Three corrugated cable conduits follow a drawer as it opens, each in a rolling loop. Their moving ends need an anchor in the drawer, so that no pull reaches the cables' terminals.

Datum is the top of the drawer's floor, a 2 mm steel sheet, below the middle conduit. The conduits arrive level from the rear, 20 mm above the floor and 40 mm apart. Each ends in a straight M25 x 1.5 fitting with a 35 mm body, a 12 mm long thread and a 5 mm thick lock nut of 33 mm diameter. A connector block stands 23 mm ahead of the anchor's front face, and the cables need that space to fan out.

If a loop snags, count on 100 N along each conduit. The drawer is dry inside. It's one per robot, so 500 a year.

The fittings clamp onto a wall, so the anchor is just that: an upright plate with three holes, welded along its foot to the drawer's floor. Nothing reaches forward into the cables' space except threads and nuts.

It is 3 mm DC01, laser-cut and zinc-plated with the drawer. With the 5 mm nut that uses 8 of the 12 mm of thread. If all three conduits snag, 300 N act 20 mm up: 6 N m at the foot, over 120 x 3 mm, gives 33 MPa.

The holes are 25.3 mm, 40 mm apart and 20 mm up. The 35 mm bodies then clear each other by 5 mm and the floor by 2.5. The plate ends 20 mm from the outer holes' centres and 20 mm above them, which leaves about 7 mm of metal round each hole and a full seat for the nuts. The top corners are rounded to 4 mm.

The part in CadQuery (millimetres):

```python
"""Conduit post. Holds the ends of the three conduits that go with the drawer.

The top of the drawer's floor below the middle conduit is at y = -42, z = 58. The plate's front face is at x = 0, and +x points to the rear.
"""

import cadquery as cq

STRAP = 3
SHEET = 2
TRAY_Z = 56
CONDUIT_Y = (-82, -42, -2)
CONDUIT_EDGE = 20
GLAND = 25
CONDUIT_POST_Z = 78

TRAY_FLOOR = TRAY_Z + SHEET

left, right, top = CONDUIT_Y[0] - CONDUIT_EDGE, CONDUIT_Y[-1] + CONDUIT_EDGE, CONDUIT_POST_Z + CONDUIT_EDGE

post = (
    cq.Workplane("YZ")
    .polyline([(left, TRAY_FLOOR), (right, TRAY_FLOOR), (right, top), (left, top)])
    .close()
    .extrude(STRAP)
    .edges("|X and >Z")
    .fillet(4)
)

holes = (
    cq.Workplane("YZ")
    .pushPoints([(y, CONDUIT_POST_Z) for y in CONDUIT_Y])
    .circle((GLAND + 0.3) / 2)
    .extrude(STRAP)
)

result = post.cut(holes)
```
